Phase L1 of a switchboard's main breaker needs a conductor up to the main bus for 1,250 A without fans, and for a short circuit of 105 kA peak. It starts on the breaker's level terminal, 60 mm wide with M12 threads 20 and 60 mm from its rear end, and ends on the front face of a bus bar 60.3 mm high, which lies 75 mm behind that end with its middle 397.5 mm above the terminal's upper face, and has two 13.5 mm holes, one 13 mm left of the terminal's middle and 11 mm below the bar's, the other as far right and above. On the way up it keeps in line with the L2 conductor, 115 mm to its right, whose rear face is 29 mm behind the terminal's end; 200 a year.

Steady current asks for section, the fault for the right way round. Drawn copper of 60.3 x 9.5 mm carries 1,250 / 575 = 2.2 A/mm².

The phases stand side by side, so a fault pushes the bar toward its edge with up to 0.173 x 105² / 115 = 16.6 N/mm. Over 400 mm that gives 16.6 x 400² / 8 / 5,777 = 57 MPa. Turned a quarter, the same bar would see 364 MPa and yield, as drawn copper does near 250.

One piece, bent three times, avoids joints on the way: a square bend behind the terminal, then a step of 46 mm at 45 degrees back to the bus. The last bend ends 4 mm below the bus bar, so the two lie flat on each other over its full height.

The two upper holes are set diagonally, so no cross-section loses both. Only the joints are tinned.

CAD program (build123d, mm):

```python
"""Incomer riser L1. From a breaker's upper terminal to the main bus.

x runs from the terminal's middle to the right, y from the switchboard frame's face to the rear, z from the floor.
The terminal's rear end lies at y = 425, its upper face at z = 1442.5.
"""

import math
from build123d import *

DEPTH = 580
FRAME_THREAD = 5
POST_D = 50
REAR_RAIL_Y = DEPTH - POST_D
LOW_DECK = 296
MID_DECK = 1170
BREAKER_BACK = 335
RISER_W = 60.325
RISER_T = 9.525
BAR_BEND = 14
BUS_ZS = (1840, 1715, 1590)  # L1, L2, L3
BUS_Y = 500  # where the risers lie on the main bars
BUS_BOLTS = ((-13, -11), (13, 11))
JOGGLE_CLEAR = 44
BAR_END, BAR_HOLE = (20, 60), 13.5  # DIN 43673
RISER_Y = REAR_RAIL_Y - 76  # the risers' rear faces
INCOMER_CT_Z = 1060
FEEDER_CT_Z = 378
ACB_BASE = -171
PAD_ZS, PAD_T, PAD_Y = (-21, 94), 15, BREAKER_BACK + 10  # rear terminals
INCOMER_Z, FEEDER_Z = MID_DECK - ACB_BASE, LOW_DECK - ACB_BASE
BREAKERS = {  # middle, current transformers and their poles, voltage taps
    "Incomer": dict(z=INCOMER_Z, ct_z=INCOMER_CT_Z, measured=(0, 1, 2), tap_z=1025),
    "Feeder": dict(z=FEEDER_Z, ct_z=FEEDER_CT_Z, measured=(1,), tap_z=820),
}
ADD, CUT = Mode.ADD, Mode.SUBTRACT
WAYS = {"X": (1, 0, 0), "Y": (0, 1, 0), "Z": (0, 0, 1)}


def plane(axis, at):
    return {"X": Plane.YZ.offset(at), "Y": Plane.XZ.offset(-at), "Z": Plane.XY.offset(at)}[axis]


def prism(sketch, axis, start, end, mode=ADD, draft=0):
    """Extrudes a sketch along an axis; with draft it narrows toward the end."""
    way = Vector(WAYS[axis]) * math.copysign(1, end - start)
    faces = [face if face.normal_at().dot(way) > 0 else -face for face in (plane(axis, start) * sketch).faces()]
    extrude(faces, amount=abs(end - start), dir=way, taper=draft, mode=mode)


def pattern(sketch, points):
    return Sketch([Pos(*point) * sketch.face() for point in points])


def circles(d, points=((0, 0),)):
    with BuildSketch() as sketch:
        Circle(d / 2)
    return pattern(sketch, points)


def folded(points, t, radius=None):
    """The section of a folded sheet: one face follows the points, the metal lies to their left; the inside radius is one thickness unless given."""
    radius, corners = radius or t, [Vector(*p) for p in points]
    ways = [(b - a).normalized() for a, b in zip(corners, corners[1:])]
    lefts = [Vector(-way.Y, way.X) for way in ways]
    with BuildSketch() as sketch:
        with BuildLine():
            for side in (0, t):
                last = corners[0] + lefts[0] * side
                for corner, before, after, left, next_left in zip(corners[1:], ways, ways[1:], lefts, lefts[1:]):
                    turn = math.atan2(before.cross(after).Z, before.dot(after))
                    reach = radius + t if turn > 0 else -radius
                    centre = corner - before * (reach * math.tan(turn / 2)) + left * reach
                    arc = [centre - n * (reach - side) for n in (left, (left + next_left).normalized(), next_left)]
                    if (arc[0] - last).length > 1e-6:
                        Line(last, arc[0])
                    ThreePointArc(*arc)
                    last = arc[2]
                Line(last, corners[-1] + lefts[-1] * side)
            for k in (0, -1):
                Line(corners[k], corners[k] + lefts[k] * t)
        make_face()
    return sketch.sketch


def about(size, middle=0):
    return middle - size / 2, middle + size / 2


def holes(d, points, axis, start, end):
    prism(circles(d, points), axis, start, end, CUT)


def joggle(phase, side):
    """(y, z) points that lead a bar from the risers' plane onto the main bar of a phase; side -1 from below, 1 from above."""
    z = BUS_ZS[phase]
    return [(RISER_Y, z + side * (JOGGLE_CLEAR + BUS_Y - RISER_Y)), (BUS_Y, z + side * JOGGLE_CLEAR), (BUS_Y, z - side * RISER_W / 2)]


def riser_corners(breaker_z, phase):
    foot = breaker_z + PAD_ZS[1] + PAD_T / 2
    return [(PAD_Y, foot), (RISER_Y, foot), *joggle(phase, -1)]


breaker_z = INCOMER_Z
phase = 0

corners = riser_corners(breaker_z, phase)
foot = corners[0][1]
with BuildPart() as riser:
    prism(folded(corners, RISER_T, BAR_BEND), "X", *about(RISER_W))
    holes(BAR_HOLE, [(0, PAD_Y + y) for y in BAR_END], "Z", foot, foot + RISER_T)
    holes(BAR_HOLE, [(x, BUS_ZS[phase] + z) for x, z in BUS_BOLTS], "Y", BUS_Y - RISER_T, BUS_Y)
    if breaker_z == FEEDER_Z:
        holes(FRAME_THREAD, [(0, BREAKERS["Feeder"]["tap_z"])], "Y", RISER_Y - RISER_T, RISER_Y)

result = riser.part
```
